Please design the face plate of a service hatch in a mobile robot's side. A technician removes it to reach the battery's plugs and the fuses through a hand hole, x = -130 to 70.

x runs rearward from the robot's middle, z up from the floor. The plate lies flush with the side's flat outer face. The panels beside it end at x = -181 and start at x = 121. The top plate's underside is at z = 298, and below z = 205 a scanner needs a free view.

At the rear end a steel bracket offers two M4 threads at x = 104, z = 234 and 266. At the front end a bought slide bolt sits in a sunk pan, which is carried by your plate. The pan is 70 x 46 inside, spans x = -179 to -109 and z = 225 to 271, and is open toward the front panel, behind which the bolt shoots. One per robot, 100 a year.

This is a flat cover that must come off for service, yet sit flush. A blank of 1.5 mm DC01 steel, laser-cut to 298 x 90.5 mm, does it without a bend.

The gaps to the side panels are 2 mm, so that the plate can be tilted out at one end without scraping paint. At the top 2.5 mm is left. The lower edge stays at z = 205, clear of the scanner's view.

The opening for the pan, 70 x 46 mm, runs out through the front edge. A closed window would leave a strip of sheet across the pan's open side, where fingers and bolt need room. Above and below it 24.5 and 20 mm of plate remain to weld the pan to. Two 4.5 mm holes take the M4 screws at the other end. The outline's edges are broken by 0.3 mm, because fingers pull on them.

The bolt only keeps the front end from coming out, so that end needs a stop behind it. Without one the plate reaches 253 mm forward from the bracket's edge at x = 74, so 10 N on its front edge press it 10 mm out of flush, and 50 N bend it for good (370 MPa, where DC01 yields at 280 MPa at most). The front panel's designer is therefore asked for two steel tabs of 30 x 15 x 3 mm, welded to that panel's back at x = -197 to -167, z = 206 to 221 and 276 to 291. They reach 12 mm behind this plate, below and above the pan, and leave it free to tilt out. The plate relies on them: a front panel without the tabs leaves its front end unsupported.

The model, in build123d:

```python
"""Hatch."""

from collections import defaultdict
from build123d import *

CLEAR = {2.5: 2.9, 3: 3.4, 4: 4.5, 5: 5.5, 6: 6.6, 8: 9, 10: 11}
EDGE_BREAK = 0.3  # on the cut edges of the body's panels and plates
HALF_W = 280
SKIN = 1.5
BAND_Z = (205, 297.5)
HATCH_X, HATCH_GAP, HATCH_SCREW_X, HATCH_SCREW_Z = (-181, 121), 2, 104, (234, 266)
LATCH_W = 70
LATCH_H = 46
LATCH_Z = 248
HIGH = (Align.CENTER, Align.CENTER, Align.MAX)
BLANKS = []


def shifted(places, by):
    return [place * Pos(0, 0, by) for place in places]


def block(x, y, z, mode=Mode.ADD):
    """A box between two x, two y and two z."""
    with Locations((sum(x) / 2, sum(y) / 2, sum(z) / 2)):
        Box(abs(x[1] - x[0]), abs(y[1] - y[0]), abs(z[1] - z[0]), mode=mode)


def cut_holes(places, d, depth):
    """Holes that come with the blank: cut by the laser, printed, or in a bought part."""
    with Locations(*shifted(places, 0.01)):
        Cylinder(d / 2, depth + 0.02, align=HIGH, mode=Mode.SUBTRACT)


def break_edges(sheet, t=SKIN, which=lambda edge: not edge.is_closed):
    """Breaks the square edges of outline and cut-outs on both faces of a sheet. It is too large to tumble, so its flat blank is brushed; the brushed round is drawn as a chamfer"""
    BLANKS.append(sheet.part)
    normals = defaultdict(list)
    for face in sheet.faces():
        for edge in face.edges():
            normals[edge].append(face.normal_at(edge @ 0.5))
    across = lambda edge: edge.geom_type == GeomType.LINE and edge.length < 1.1 * t
    chamfer([edge for edge, (a, *others) in normals.items() if any(abs(a.dot(b)) < 0.1 for b in others) and which(edge) and not across(edge)], EDGE_BREAK)


def on_side(x, z):
    """On the near side's outer face: x to the right, y up, z outward."""
    return Plane(origin=(x, -HALF_W, z), x_dir=(1, 0, 0), z_dir=(0, -1, 0)).location


def plate(length, width, radius, z0, z1, at=Location(), mode=Mode.ADD):
    with BuildSketch(Plane(at).offset(z0)) as sketch:
        RectangleRounded(length, width, radius)
    extrude(sketch.sketch, amount=z1 - z0, mode=mode)


def window(width, height, at, radius=1.0):
    plate(width, height, radius, -SKIN - 1, 1, at, Mode.SUBTRACT)


HATCH_SCREWS = [on_side(HATCH_SCREW_X, z) for z in HATCH_SCREW_Z]
LATCH = on_side(HATCH_X[0] + HATCH_GAP + LATCH_W / 2, LATCH_Z)

with BuildPart() as part:
    block((HATCH_X[0] + HATCH_GAP, HATCH_X[1] - HATCH_GAP), (-HALF_W, SKIN - HALF_W), (BAND_Z[0], BAND_Z[1] - HATCH_GAP))
    window(LATCH_W + 10, LATCH_H, LATCH * Pos(-5, 0, 0))
    cut_holes(HATCH_SCREWS, CLEAR[4], SKIN)
    break_edges(part)

result = part.part
```
